- Removable cover on a shaker's platform. Bare, it carries up to 5 kg of loose ware; otherwise a flask holder lies on it.
- The platform is 290 x 258 mm with a skirt 21 mm deep, and moves round a circle of 5 mm radius at 30 to 500 rpm. Datum: centre of its top face, z=0.
- M4 screw heads, 7.6 mm across and 2.2 mm high, stand at (±95,±65). Liquid must not reach them.
- Threaded bushes, 7.1 mm across and 3 mm high, stand at (±130,±115) and must stay open for thumbscrews.
- The holder's steel floor is 289 x 257 mm. Under it, 10 mm eyelets, 0.5 mm thick, seat on the bushes, so its underside lies at z=3.5. The joint round each bush should be sealed.
- Wanted: a level area of 260 x 230 mm.
- It goes on and off without tools; spills, detergent and 70% ethanol.
- 1,500 a year.

EPDM suits the spills and cleaning agents, and it grips loose ware at low speed. At 500 rpm the platform's acceleration is 52.4² x 0.005 = 13.7 m/s², 1.4 times gravity, and ware slides even on dry rubber, whose friction is about 1 at best. The shaker's instructions must limit bare use to 200 rpm: that takes 2.2 m/s², a friction of 0.22. Faster runs need the holder.  The mat is compression moulded in one piece.

- **Rim:** 3 mm thick. It reaches 6 mm down round the platform, which holds the mat without fasteners and leads drips outside the skirt. It also stands 6 mm above the platform, and leaves the holder's floor 0.5 mm at each side.
- **Ribs:** seventeen, 1 mm high on a 2.5 mm web. Their tops at 3.5 mm support the holder's floor just as its eyelets seat.
- **Screw pockets:** 9 mm across and 2.4 mm deep from below, closed on top by 1.1 mm of rubber.
- **Bush holes:** 12 mm down to the top of the web, to clear the eyelets, then 6.6 mm through it, to grip the bushes. The collar round each stands 0.5 mm above the ribs, so the holder squeezes it into a seal that also springs the thumbscrew.

The ribs are level over 284 x 250 mm, but these four soft collars interrupt the corners of the area asked for.

Without the holder, liquid can enter the bush holes. Their collars stand only 1.5 mm above the web, so a spill of more than about 93 ml, or less while shaking, runs over them. Through plain 12 mm holes it would go on under the mat and into the screw pockets from below. The 12 mm holes therefore stop at z=2.5 and go on below as 6.6 mm holes, which grip the 7.1 mm bushes; liquid drains through the bushes onto the shaker's housing, not under the mat.

The part in build123d (millimetres):

```python
"""Mat."""

from build123d import *

TABLE_W = 290
TABLE_D = 258
TABLE_T = 2
STANDOFFS = [(x, y) for y in (-65, 65) for x in (-95, 95)]
BUSH_D = 7.1
BUSH_H = 5
EYELET_FLARE = (10, 0.5)
MAT_T = BUSH_H - TABLE_T + EYELET_FLARE[1]
MAT_SQUEEZE = 0.5  # collars round the bushes seal against the holder's floor and spring the thumbscrews
CORNERS = [(x, y) for y in (-115, 115) for x in (-130, 130)]
BELOW = (Align.CENTER, Align.CENTER, Align.MIN)
CUT = Mode.SUBTRACT


def rod(diameter, low, high, at=((0, 0),), mode=Mode.ADD):
    with Locations([(x, y, low) for x, y in at]):
        Cylinder(diameter / 2, high - low, align=BELOW, mode=mode)


def bore(diameter, low, high, at=((0, 0),)):
    rod(diameter, low, high, at, CUT)


def block(length, width, low, high, at=((0, 0),), mode=Mode.ADD, radius=0, taper=0):
    with BuildSketch(Plane.XY.offset(low)) as sketch, Locations(list(at)):
        RectangleRounded(length, width, radius) if radius else Rectangle(length, width)
    extrude(sketch.sketch, high - low, taper=taper, mode=mode)


rim, above, below, web = 3, 6, -6, MAT_T - 1
with BuildPart() as mat:
    block(TABLE_W + 2 * rim, TABLE_D + 2 * rim, below, above, radius=rim)
    fillet(mat.edges().group_by(Axis.Z)[-1], 1)
    block(TABLE_W, TABLE_D, below, 0, mode=CUT)
    block(TABLE_W, TABLE_D, web, above, mode=CUT, radius=1)
    block(4, TABLE_D - 8, web, MAT_T, [(17.5 * k, 0) for k in range(-8, 9)], radius=1)  # non-slip ribs
    rod(14, web, MAT_T, STANDOFFS)  # closed pockets for the platform's screws
    bore(9, 0, web - 0.1, STANDOFFS)
    rod(18, web, MAT_T + MAT_SQUEEZE, CORNERS)
    bore(12, web, MAT_T + MAT_SQUEEZE, CORNERS)
    bore(BUSH_D - 0.5, 0, web, CORNERS)  # grips the bushes, so that spills drain through them, not under the mat

result = mat.part
```
